The belly closes the underside of a tracked robot's welded aluminium hull. Sizes run from the hull's middle at axle height, x forward and z up; both ends are alike.

- Side plates: inner faces 228 mm apart. Their lower edges will follow your profile 2 mm below it, growing to 9 mm where it climbs to the end walls, and take the load when the robot grounds on a step.
- End walls: inner faces at x = ±284, lower edges at z = −58.
- Inside, each drive's case reaches down to z = −93 at x = ±237. Its motor slopes up toward the middle, with its underside at z = −74 at x = ±144, −60 at ±66 and −51 at ±16.
- Keep above z = −110, and higher in the middle, where steps pass under.
- Stones strike it from below; water must stay out.
- It is welded all round.
- 60 a year.

The drives need depth near the ends and the ground needs room in the middle, so the sheet follows the drives. Its underside lies at z = −99 from x = 170 to 252, and rises to −66 between x = ±66. That leaves about 3 mm over the sheet at the tightest places, under the case and under the motor.

One laser-cut blank with six bends does it, without a weld across the bottom. I take 3 mm 5052-H32: it welds well and takes an inside bend of 6 mm, twice its thickness, where hard 6061-T6 is apt to crack. All bends have that same radius. The steepest is 53°, where the sheet climbs to the end walls; the other four are about 18°.

The sheet is 228 mm wide and fits between the side plates. It meets the end walls at z = −56, so 2 mm of wall stands below it as a ledge for the weld.

CAD program (CadQuery, mm):

```python
"""Belly."""

import math
import cadquery as cq

HULL_INSIDE = 114
HULL_END = 290
PLATE_T = 6
BELLY_T = 3
BELLY_BEND = 6
KEEL = ((HULL_END - PLATE_T, -56), (252, -99), (170, -99), (66, -66))  # underside of the belly, from the end wall to the middle

line = [*KEEL, *[(-x, z) for x, z in KEEL[::-1]]]
normals = [cq.Vector(b[1] - a[1], a[0] - b[0]).normalized() for a, b in zip(line, line[1:])]
lower, upper = line, []
inner, outer = [], []
for k, point in enumerate(line):
    before, after = normals[max(k - 1, 0)], normals[min(k, len(normals) - 1)]
    lifted = cq.Vector(*point) + (before + after) * (BELLY_T / (1 + before.dot(after)))
    upper.append((lifted.x, lifted.y))
    if 0 < k < len(line) - 1:
        hollow_above = before.cross(after).z < 0
        inner.append(upper[k] if hollow_above else point)
        outer.append(point if hollow_above else upper[k])


def along(points):
    """Picks the edges that run across the hull through points (x, z)."""
    return lambda edge: any(math.dist((edge.Center().x, edge.Center().z), p) < 1e-4 for p in points)


belly = (
    cq.Workplane("XZ", origin=(0, HULL_INSIDE, 0))
    .polyline([*lower, *upper[::-1]])
    .close()
    .extrude(2 * HULL_INSIDE)
)
belly = belly.edges("|Y").filter(along(inner)).fillet(BELLY_BEND)
belly = belly.edges("|Y").filter(along(outer)).fillet(BELLY_BEND + BELLY_T)

result = belly
```
